The right half of a waiter robot's body, from skirt to neck, hides chassis and frame. Datum: centre plane, 40 mm behind the axle; x rearward; heights from the floor, in mm.

- It meets the left half at the centre plane and goes on sideways.
- Inside it clears a chassis 262 from the centre plane at height 75.
- Beside the arm it stays within 240 of the centre plane.
- A shoulder boss, diameter 72, at x 50, height 1,082, comes through.
- Four steel brackets hold it at (x, height) (-180, 112), (-190, 305), (130, 305), (50, 1,160). The last is screwed from above, about 87 and 105 off centre.
- The depot needs ways in at front, rear and back screen. The rear hatch takes M4 screws (84, 463), (192, 282), (196, 88) from centre plane and floor.
- The drives need air.
- Two people may lift the robot by its waist: 280 N on this half.
- 150 a year.

A painted skin more than 1.2 m tall, at 150 a year, suits vacuum forming: one plug, one sheet, then a router. I use ABS with a 3 mm wall.

Parting the body at the centre plane lets the half come off its plug sideways, and 2 degrees of draft at the seam free the edge. The same sideways path puts it on the robot.

All openings are routed after forming: front, rear, back screen, shoulder, and three slanted slots that let air through the skirt. The openings are plain, since separate panels lap over their edges. Three 6 mm holes take rivet nuts for the hatch, and two 10 mm holes in the shoulder let a screwdriver down to the top bracket.

The brackets are bonded inside, so no screw shows. Even on a single pad of 24 × 36 mm, the 280 N of a lift would be only 0.32 MPa.

CAD program (FreeCAD, mm):

```python
"""Right body shell."""

import math
import FreeCAD as App
import Part
from FreeCAD import Vector

HEIGHT = 1500
HEM_Z = 30
NECK_TOP = 1292
BODY_WALL = 3
SEAM_BOND = 0.15
BODY_ROWS = (
    (0, -282, 326, 295, -28, 2.6, 2.3, 0),
    (85, -328, 346, 291, -48, 2.6, 2.4, 0),
    (170, -360, 324, 279, -75, 2.6, 2.5, 0),
    (250, -372, 274, 266, -106, 2.7, 2.6, 0),
    (320, -348, 208, 251, -123, 2.8, 2.7, 0),
    (380, -312, 148, 234, -127, 2.9, 2.8, 0),
    (430, -283, 106, 223, -120, 2.9, 2.9, 0),
    (490, -245, 144, 214, -100, 3.0, 2.9, 0),
    (570, -190, 186, 205, -60, 3.0, 2.9, 0),
    (660, -130, 220, 195, -10, 3.1, 2.9, 0),
    (740, -82, 232, 186, 28, 3.1, 2.8, 0),
    (810, -52, 204, 172, 44, 3.1, 2.8, 0),
    (870, -62, 144, 161, 40, 3.1, 2.9, 0),
    (930, -112, 136, 172, 33, 3.1, 3.1, 0),
    (1000, -158, 156, 203, 30, 3.1, 3.5, 0),
    (1070, -158, 174, 226, 38, 3.1, 3.8, 0),
    (1130, -114, 178, 233, 55, 2.8, 3.8, 0),
    (1184, -48, 176, 232, 66, 2.6, 3.6, 0.02),
    (1215, -30, 170, 204, 70, 2.3, 3.2, 0.13),
    (1225, -24, 146, 124, 58, 2.1, 2.5, 0.20),
    (1228, -19, 84, 54, 32, 2, 2, 0.27),
    (1239, -17, 73, 45, 28, 2, 2, 0.24),
    (1264, -17, 73, 45, 28, 2, 2, 0.10),
    (1304, -17, 73, 45, 28, 2, 2, 0),
)
SEAM_DRAFT, SEAM_RUN = 2, 65
CREASE_FROM, CREASE_TO, CREASE_DEPTH, CREASE_WIDTH = (110, 432), (-190, 325), 13, 34
FRONT_OPENING, QUARTER_TURN = [(-77, 15, 0), (-134, 112, 300), (-212, 252, 190), (-107, 520, 500), (-76, 650, 12), (-450, 650, 0), (-450, 15, 0)], 20
SCREEN_OPENING, REAR_TURN = [(24, 999, 7), (38, 1068, 300), (42, 1130, 7), (220, 1130, 0), (220, 999, 0)], -45
REAR_OPENING = [(400, 96, 0), (272, 96, 15), (232, 220, 300), (88, 398, 40), (104, 446, 12), (400, 446, 0)]
SHOULDER_OPENING = [(92, 1130, 20), (92, 1050, 60), (50, 975, 25), (-20, 985, 25), (-20, 1076, 30), (48, 1130, 30)]
VENTS = [((-130, 90), (-22, 153), (56, 220), 10, 6), ((-24, 81), (58, 121), (133, 160), 8.5, 5.5), ((78, 63), (136, 81), (194, 101), 6.5, 4.5)]
HATCH_SCREWS = [(84, 463), (192, 282), (196, 88)]
SPINE_T = 5
SPINE_TOP = 1130
YOKE_BRACKET = (50, 1160, SPINE_TOP + SPINE_T, 145)
BRACKET_HOLES = (9, 27)
SHELL_GAP = 4.7


def steps(a, b, count):
    return [a + (b - a) * k / count for k in range(count + 1)]


def outline(corners):
    """A face in the side view bounded by straights and tangent arcs, from corners (x, z, radius)."""
    points, turns = [Vector(x, 0, z) for x, z, _ in corners], []
    for k, p in enumerate(points):
        a = (points[k - 1] - p).normalize()
        b = (points[(k + 1) % len(points)] - p).normalize()
        r, half = corners[k][2], a.getAngle(b) / 2
        if r:
            reach = r / math.tan(half)
            middle = (a + b).normalize() * (r / math.sin(half) - r)
            turns.append((p + a * reach, p + middle, p + b * reach))
        else:
            turns.append((p, p, p))
    edges = []
    for k, turn in enumerate(turns):
        edges.append(Part.LineSegment(turns[k - 1][2], turn[0]).toShape())
        if corners[k][2]:
            edges.append(Part.Arc(*turn).toShape())
    return Part.Face(Part.Wire(edges))


def gill(a, m, b, ra, rb):
    """A curved slot from a through m to b that tapers from radius ra to rb."""
    spine = Part.Arc(*(Vector(x, 0, z) for x, z in (a, m, b))).toShape()
    first, last = spine.ParameterRange

    def at(t):
        u = first + (last - first) * t
        return spine.valueAt(u), spine.tangentAt(u)

    def side(t, r):
        p, way = at(t)
        return p + Vector(-way.z, 0, way.x) * r

    rm = (ra + rb) / 2
    (start, start_way), (end, end_way) = at(0), at(1)
    ring = [side(0, ra), side(0.5, rm), side(1, rb), end + end_way * rb, side(1, -rb),
            side(0.5, -rm), side(0, -ra), start - start_way * ra, side(0, ra)]
    return Part.Face(Part.Wire([Part.Arc(*ring[k:k + 3]).toShape() for k in (0, 2, 4, 6)]))


def through(face, turn=0):
    """A side view outline run right through the body, turned toward the front or the back."""
    prism = face.translated(Vector(0, -600, 0)).extrude(Vector(0, 1200, 0))
    prism.rotate(Vector(0, 0, 0), Vector(0, 0, 1), turn)
    return prism


def blend(rows, u):
    """The smooth row at u between the control rows (a cubic B-spline)."""
    rows = [[2 * a - b for a, b in zip(*rows[:2])], *rows, [2 * b - a for a, b in zip(*rows[-2:])]]
    k = max(min(int(u), len(rows) - 4), 0)
    t = u - k
    weights = ((1 - t) ** 3, 3 * t ** 3 - 6 * t * t + 4, -3 * t ** 3 + 3 * t * t + 3 * t + 1, t ** 3)
    return [sum(w * v for w, v in zip(weights, column)) / 6 for column in zip(*rows[k:k + 4])]


def body(u, turn):
    """The body's skin at row u, turn degrees from the front by the right side."""
    z, front, back, half, widest, full_front, full_back, slope = blend(BODY_ROWS, u)
    c, s = -math.cos(math.radians(turn)), math.sin(math.radians(turn))
    n, depth = (full_front, widest - front) if c < 0 else (full_back, back - widest)
    c *= (back - front) / 2
    reach = (abs(c / depth) ** n + abs(s) ** n) ** (-1 / n)
    x, z = widest + c * reach, z + slope * c * reach
    (x0, z0), (x1, z1) = CREASE_FROM, CREASE_TO
    along = (x - x0) / (x1 - x0)
    dent = CREASE_DEPTH * math.exp(-((z - z0 - (z1 - z0) * along) / CREASE_WIDTH) ** 2 - ((along - 0.45) / 0.42) ** 2)
    return Vector(x, (half - dent) * s * reach, z)


SURFACES = {
    "body": (steps(0, 4, 8)[:-1] + steps(4, 7, 12)[:-1] + steps(7, 17, 20)[:-1] + steps(17, 23, 24), steps(-9, 189, 30)),
    "rear hatch": (steps(0.6, 2.6, 28)[:-1] + steps(2.6, 7.75, 30), steps(110, 250, 70)),
}


def seam_draft(y):
    """The body's halves meet with a little draft"""
    return SEAM_RUN * math.radians(SEAM_DRAFT) * (math.exp(-y / SEAM_RUN) - 0.6)


def normal(a, b):
    return (body(a + 1e-3, b) - body(a - 1e-3, b)).cross(body(a, b + 1e-3) - body(a, b - 1e-3)).normalize()


def surface(name, lift):
    """A styled surface, lifted along its normal."""
    along, across = SURFACES[name]
    sections = []
    for a in along:
        points = []
        for b in across:
            p = body(a, b)
            rise = lift + seam_draft(p.y if name == "body" else math.hypot(p.y, 2) - 2)
            points.append(p + normal(a, b) * rise)
        curve = Part.BSplineCurve()
        curve.interpolate(Points=points, Parameters=[float(k) for k in range(len(points))])
        sections.append(Part.Wire([curve.toShape()]))
    return Part.makeLoft(sections, False, False, False, 8).Faces[0]


def skin(a, b):
    """The wall between two lifts of a styled surface."""
    rims = [Part.makeRuledSurface(e, f) for e, f in zip(a.Edges, b.Edges)]
    faces = Part.makeCompound([a, b, *rims])
    faces.sewShape()
    return Part.Solid(faces.Shells[0])


def meet(face, start, way):
    """Where a line meets a styled surface, and the outward normal there."""
    points, _ = Part.Line(start, start + way).intersectCS(face.Surface)
    spot = min((Vector(p.X, p.Y, p.Z) for p in points), key=lambda p: (p - start).Length)
    out = face.normalAt(*face.Surface.parameter(spot))
    return spot, out if out.dot(way) < 0 else out * -1


def bracket_holes(face):
    """The yoke bracket's holes on the right side, from the shell's inner face."""
    u, z, base, setback = YOKE_BRACKET
    spot, out = meet(face, Vector(u, 600, z), Vector(0, -1, 0))
    level = Vector(out.x, out.y, 0).normalize()
    up = level.cross(Vector(0, 0, 1)).cross(out)
    spot = spot - out * SHELL_GAP
    corner = spot - up * ((spot.z - base) / up.z)
    return [corner + level * (x - setback) for x in BRACKET_HOLES]


inner, outer = surface("body", -BODY_WALL), surface("body", 0)
hatch = surface("rear hatch", 0)

piece = skin(inner, outer).common(Part.makeBox(790, 600, NECK_TOP - HEM_Z, Vector(-400, SEAM_BOND / 2, HEM_Z)))
for opening in (outline(REAR_OPENING), outline(SHOULDER_OPENING), *(gill(*v) for v in VENTS)):
    piece = piece.cut(through(opening))
for opening, turn in ((FRONT_OPENING, QUARTER_TURN), (SCREEN_OPENING, REAR_TURN)):
    piece = piece.cut(through(outline(opening), turn))

# For the hatch's rivet nuts and the driver's way to the yoke bracket under the collar
holes = [(*meet(hatch, Vector(600, y, z), Vector(-1, 0, 0)), 6) for y, z in HATCH_SCREWS]
for p in bracket_holes(inner):
    spot, _ = meet(outer, Vector(p.x, p.y, HEIGHT), Vector(0, 0, -1))
    holes.append((spot, Vector(0, 0, 1), 10))

for spot, out, d in holes:
    piece = piece.cut(Part.makeCylinder(d / 2, 16, spot - out * 8, out))

result = piece
Part.show(result)
```
